Datum: rear face of a servo motor's rear bearing.
- The part passes the shaft end screw's clamping force, up to about 4 kN, from the resolver's rotor to the bearing's inner ring. It also sets the distance between them.
- Inner ring: 12 mm bore, 18.4 mm outside.
- Resolver rotor: front face 9.2 mm behind the datum, hub 16 mm across.
- Shaft inside it: 12.01 mm.
- It turns at up to 6,000 rpm inside a fixed bore that narrows to 21.2 mm.
- Dry, enclosed space.
- One per motor, 20,000 a year.

A short tube with two square faces does the job. Free-cutting steel is strong enough: each end face has 74 mm² of contact, so 4 kN presses it with 54 MPa. It is turned from bar, parted off, faced to length and blackened against rust.

- The length of 9.2 mm is the size that matters, since it places the resolver.
- The outside is 16 mm, equal to the resolver's hub. It therefore touches only the bearing's inner ring and leaves at least 2.6 mm of air to the fixed bore.
- The 12.1 mm bore slides over the shaft by hand.
- Chamfers of 0.3 mm at both ends of the bore ease it on and keep burrs off the clamped faces.

The part in CadQuery (millimetres):

```python
"""Bearing spacer. The shaft's end screw clamps resolver rotor, spacer, bearing and brake hub against one shoulder, so the stack has no play.
z = 0 bears on the resolver's rotor; the other end, at z = 9.2, bears on the bearing's rear face, the datum."""

import cadquery as cq

FRONT_L = 75.5
MIDDLE_L = 61
GASKET_GAP = 1.2
MIDDLE_Z = -FRONT_L
REAR_Z = MIDDLE_Z - MIDDLE_L - GASKET_GAP
REAR_BEARING = (12, 32, 10)
SHOULDER_T = 3
REAR_BEARING_Z = MIDDLE_Z - MIDDLE_L + SHOULDER_T + REAR_BEARING[2]
SPACER_D = 16
RESOLVER_Z = -5

SPACER_Z = REAR_BEARING_Z - REAR_BEARING[2]
RESOLVER_FRONT_Z = REAR_Z + RESOLVER_Z
SPACER_L, SPACER_BORE = SPACER_Z - RESOLVER_FRONT_Z, REAR_BEARING[0] + 0.1
EDGE = 0.3                      # chamfers at both ends of the bore

spacer = (
    cq.Workplane("XY")
    .circle(SPACER_D / 2)
    .circle(SPACER_BORE / 2)
    .extrude(SPACER_L)
    .edges("%CIRCLE")
    .edges(cq.selectors.RadiusNthSelector(0))
    .chamfer(EDGE)
)

result = spacer
```
